Under the nut that locks a swivelling cable outlet, a piece must spread the load, stay still when the outlet turns, and keep the thread away from the leads inside. The datum is the outlet's flat top.

1. The top is aluminium, 20 mm wide, 3 mm thick, with a 13 mm hole.
2. The nut has a 12 mm head and, below it, an 8.5 mm sleeve 6.5 mm long.
3. An 8 mm spindle comes up the middle with flats 6 mm across, from 15 to 7 mm below the datum. Above them are a relief and an M6 thread. The spindle cannot turn.
4. Leads pass round this piece, in a hollow about 19 mm wide.
5. Clamping force is 2.5 kN.
6. Oil mist; 800 a year.

Washer, key and thread cover become one turned piece. The flange is 19 mm wide and 1.5 mm thick. Inside its chamfer it bears on the aluminium from 13 to 18.2 mm, 127 mm², so 2.5 kN makes only 20 N/mm². A 12.9 mm hub below it centres the piece in the hole.

From the hub hangs a cup, 11 mm outside, which leaves about 4 mm all round for the leads. Its 8.7 mm bore takes the nut's sleeve with 3 mm to spare below, so the thread stays covered.

The cup's floor is 3 mm thick and lies level with the spindle's flats. Its hole is broached 6.1 mm across, so the washer cannot turn with the outlet and drag the nut round. Free-cutting steel is strong enough and turns cleanly with the 1.15 mm cup wall; blackening finishes it.

CAD program (CadQuery, mm):

```python
"""Lock washer. z = 0 is the flange's upper face, 1.5 mm above the outlet's flat top; z points up, toward the nut's head."""

import cadquery as cq

EDGE = 0.4  # lead-in on ends, shoulders and mouths
LOCK_D = 8
LOCK_FLATS = 6
WASHER_D, WASHER_T, WASHER_HUB_D, WASHER_HUB_L = 19, 1.5, 13, 2.5
CUP_D, CUP_L, CUP_FLOOR_T, CUP_PLAY = 11, 12.5, 3, 0.1  # the washer's cup hides the thread from the leads
NUT_SLEEVE_D = 8.5

flange_r = WASHER_D / 2
hub_r = (WASHER_HUB_D - 0.1) / 2
hub_end = -WASHER_T - WASHER_HUB_L
cup_r = CUP_D / 2
bore_r = (NUT_SLEEVE_D + 0.2) / 2

washer_outside = (
    cq.Workplane("XZ")
    .polyline([
        (0, 0),
        (flange_r - 1, 0),
        (flange_r, -1),
        (flange_r, -WASHER_T + EDGE),
        (flange_r - EDGE, -WASHER_T),
        (hub_r, -WASHER_T),
        (hub_r, hub_end + EDGE),
        (hub_r - EDGE, hub_end),
        (cup_r, hub_end),
        (cup_r, -CUP_L + 0.6),
        (cup_r - 0.6, -CUP_L),
        (0, -CUP_L),
    ])
    .close()
    .revolve(360, (0, 0, 0), (0, 1, 0))
)

washer_bore = (
    cq.Workplane("XZ")
    .polyline([
        (0, 0),
        (bore_r + EDGE, 0),
        (bore_r, -EDGE),
        (bore_r, CUP_FLOOR_T - CUP_L),
        (0, CUP_FLOOR_T - CUP_L),
    ])
    .close()
    .revolve(360, (0, 0, 0), (0, 1, 0))
)

lock_hole = (
    cq.Workplane("XY")
    .circle((LOCK_D + CUP_PLAY) / 2)
    .extrude(-CUP_L)
    .intersect(cq.Workplane("XY").box(CUP_D, LOCK_FLATS + CUP_PLAY, 3 * CUP_L))
)

result = washer_outside.cut(washer_bore).cut(lock_hole)
```
